A technician releases a power module by pushing a steel spring tongue sideways with the thumb. Design the piece the thumb touches.

Datum is the middle of the tongue's front tip. The tongue is 1.0 thick and 11 wide, stands upright, and runs 18 mm back to the front panel. Its upper and lower edges each carry two barbs 0.35 high, between 1.5 and 7.5 mm behind the tip. Leave at least 8 mm of tongue bare ahead of the panel, where pliers hold it during fitting.

The thumb pushes inboard with 10 N, 15 N at most, and release takes about 5.5 mm. A mains plug, when fitted, has its flank 11.9 mm inboard of the tongue; it must block the release. Indoor use, beside mains, so flame-retardant. 100,000 a year.

I mould it in black PC-ABS V0, 10 across, 12 long and 15.6 high. The inboard face lies 7.9 mm from the tongue's middle, so a fitted plug stops it after 4 mm, short of the 5.5 needed.

The tongue enters 9 mm from the rear, which leaves 9 mm bare for the pliers. Only its two edges are gripped, in grooves 0.08 under the tongue's thickness and width; the barbs bite into their ends. The mouth is 0.4 wider than the tongue and narrows to the grooves over the first 0.7 mm, so the tongue finds its way in.

The rest is cored from the same side to walls near 2, and one slide forms both pocket and core. Four shallow grooves on the outer face give the thumb grip. They run upright, across the push and along the mould's opening, so they need no further slide. Draft is 1 degree, but the pocket that grips the tongue is straight.

The model, in FreeCAD:

```python
"""Thumb tab. x runs outboard, y from the tongue's tip toward the panel, z up.

The origin is the middle of the tab's lower end; the middle of the tongue's tip lies at (2.89, -3, 7.8).
TONGUE_X, TONGUE_Y, TAB_X and TAB_Y are places in the whole module, from its left side and the panel's face.
"""

import math

import FreeCAD as App
import Part
from FreeCAD import Vector

W = 82.5
T = 0.91                                            # the case's sheet, and its inner bend radius
LEAF_T = 1
TONGUE_W = 11
TONGUE_Y = -18
TAB_GRIP = 0.08
LEAD_IN = 0.8
TONGUE_X = W - T - LEAF_T / 2                       # middle of the tongue's thickness
TAB_X, TAB_Y, TAB_W, TAB_L, TAB_H, TAB_RIBS = 78.2, -15, 10, 12, 15.6, 2.4
DRAFT = 1


def prism(points, direction):
    return Part.Face(Part.makePolygon(points + points[:1])).extrude(direction)


def tab_form():
    r = 0.8
    a, b = TAB_W / 2, TAB_L / 2
    lean = TAB_H * math.tan(math.radians(DRAFT))
    up = Vector(0, 0, 1)

    # Two drafted blocks crossing each other, and a quarter cone in each corner
    parts = [
        prism(
            [Vector(-a, r - b, 0), Vector(a, r - b, 0), Vector(a - lean, r - b, TAB_H), Vector(lean - a, r - b, TAB_H)],
            Vector(0, 2 * (b - r), 0),
        ),
        prism(
            [Vector(r - a, -b, 0), Vector(r - a, b, 0), Vector(r - a, b - lean, TAB_H), Vector(r - a, lean - b, TAB_H)],
            Vector(2 * (a - r), 0, 0),
        ),
    ]
    for sx, sy, turn in ((1, 1, 0), (-1, 1, 90), (-1, -1, 180), (1, -1, 270)):
        center = Vector(sx * (a - r), sy * (b - r), 0)
        parts.append(Part.makeCone(r, r - lean, TAB_H, center, up, 90).rotated(center, up, turn))
    form = parts[0].multiFuse(parts[1:]).removeSplitter()

    top_edges = [e for e in form.Edges if all(v.Z > TAB_H - 0.01 for v in e.Vertexes)]
    form = form.makeFillet(0.4, top_edges)

    x = TAB_W / 2 + 0.3
    grooves = [
        Part.makeCylinder(0.65, 3 * TAB_H, Vector(x, (i - 1.5) * TAB_RIBS, -1.5 * TAB_H))
        .rotated(Vector(x, 0, 0), Vector(0, 1, 0), -DRAFT)
        for i in range(4)
    ]
    return form.cut(grooves)


slot, depth = TONGUE_X - TAB_X, TAB_Y + TAB_L / 2 - TONGUE_Y


def core_outline(inset):
    """Outline of the core, about mid-height, with every side moved inward by inset."""
    half = [
        (slot - inset, TONGUE_W / 2 - 1.3 - inset),
        (slot - 1.9 - inset, TONGUE_W / 2 - 1.3 - inset),
        (slot - 1.9 - inset, TAB_H / 2 - 1.9 - inset),
        (1.9 - TAB_W / 2 + inset, TAB_H / 2 - 1.9 - inset),
    ]
    return half + [(x, -z) for x, z in half[::-1]]


# Cored from the rear; the tongue, held in pliers ahead of the front plate, is pressed into two flared grooves
groove_t, groove_w = LEAF_T - TAB_GRIP, TONGUE_W - TAB_GRIP
groove = Part.makeBox(
    groove_t, depth, groove_w,
    Vector(slot - groove_t / 2, TAB_L / 2 - depth, TAB_H / 2 - groove_w / 2),
)

flare_x, flare_z = (LEAF_T + LEAD_IN / 2) / 2, (TONGUE_W + LEAD_IN / 2) / 2
narrowing = LEAD_IN * math.tan(math.radians(20))
flare = Part.makeWedge(
    slot - flare_x + narrowing, TAB_L / 2 - LEAD_IN, TAB_H / 2 - flare_z + narrowing,
    TAB_H / 2 - flare_z, slot - flare_x,
    slot + flare_x - narrowing, TAB_L / 2, TAB_H / 2 + flare_z - narrowing,
    TAB_H / 2 + flare_z, slot + flare_x,
)

sections = []
for run in (0, TAB_L - 2):
    outline = core_outline(run * math.tan(math.radians(DRAFT)))
    points = [Vector(x, TAB_L / 2 - run, TAB_H / 2 + z) for x, z in outline]
    sections.append(Part.makePolygon(points + points[:1]))
core = Part.makeLoft(sections, True, True)

result = tab_form().cut(groove).cut(flare).cut(core)
Part.show(result)
```
